In an air-driven gripper, a roller on each end of a jaw's drive pin passes the driver's force to the jaw. The pin is 3.014 mm thick and stands 3.5 mm out of the jaw's flat, the datum. The driver's cheek begins 0.6 mm from that flat, is 3.9 mm thick and has a guide slot 5.04 mm wide, in which the roller travels 3.6 mm each way at up to three cycles a second. Nothing else holds the roller on its pin. The worst load is 278 N, when one jaw alone takes the full thrust at 8 bar. It is greased for life. The plant grinds no bore under 3 mm; 16,000 rollers are needed a year.

A tread of 5 mm leaves 0.04 mm in the slot, so the roller touches one flank at a time and can roll. A flange of 6.2 × 0.5 mm sits in the 0.6 mm gap beside the jaw. It is wider than the slot, so the cheek keeps the roller on its pin without a clip.

The bore is 3.045 mm, which leaves 0.03 mm for grease and is large enough to grind. The wall is then just under 1 mm. At 278 N the pressure on the pin is 278 / (3.0 × 3.1), or about 30 MPa.

I turn it from 100Cr6 bar, harden it through, and grind bore and tread. The tread's free end has a 0.2 mm chamfer.

A plain tread can't be ground right up to the flange: the wheel's corner leaves a radius of 0.1 to 0.2 mm there, and the cheek's edge comes within 0.1 mm of the flange, so the roller would ride on that edge and not on the slot's flank. The tread therefore has an undercut beside the flange, 0.3 mm wide and 0.1 mm deep below the finished tread, turned before hardening. The wall there is 0.88 mm.

CAD program (build123d, mm):

```python
"""Roller."""

from build123d import *

SEAT_EDGE = 0.2
ROLLER_D = 5
ROLLER_BORE = 3.045
ROLLER_L = 3.5
FLANGE_D = 6.2
FLANGE_T = 0.5
UNDERCUT_W, UNDERCUT_DEPTH = 0.3, 0.1  # beside the flange, for the grinding wheel's corner; depth below the finished tread
UP = (Align.CENTER, Align.CENTER, Align.MIN)

with BuildPart() as roller:
    Cylinder(ROLLER_D / 2, ROLLER_L, align=UP)
    chamfer(roller.edges().filter_by(GeomType.CIRCLE).sort_by(Axis.Z)[-1], SEAT_EDGE)
    with BuildSketch():  # the undercut, cut from the end; the flange then fills all but its width
        Circle(FLANGE_D / 2)
        Circle(ROLLER_D / 2 - UNDERCUT_DEPTH, mode=Mode.SUBTRACT)
    extrude(amount=FLANGE_T + UNDERCUT_W, mode=Mode.SUBTRACT)
    Cylinder(FLANGE_D / 2, FLANGE_T, align=UP)
    Hole(ROLLER_BORE / 2)
    chamfer(roller.edges().filter_by(GeomType.CIRCLE).sort_by(SortBy.RADIUS)[:2], SEAT_EDGE)

result = roller.part
```
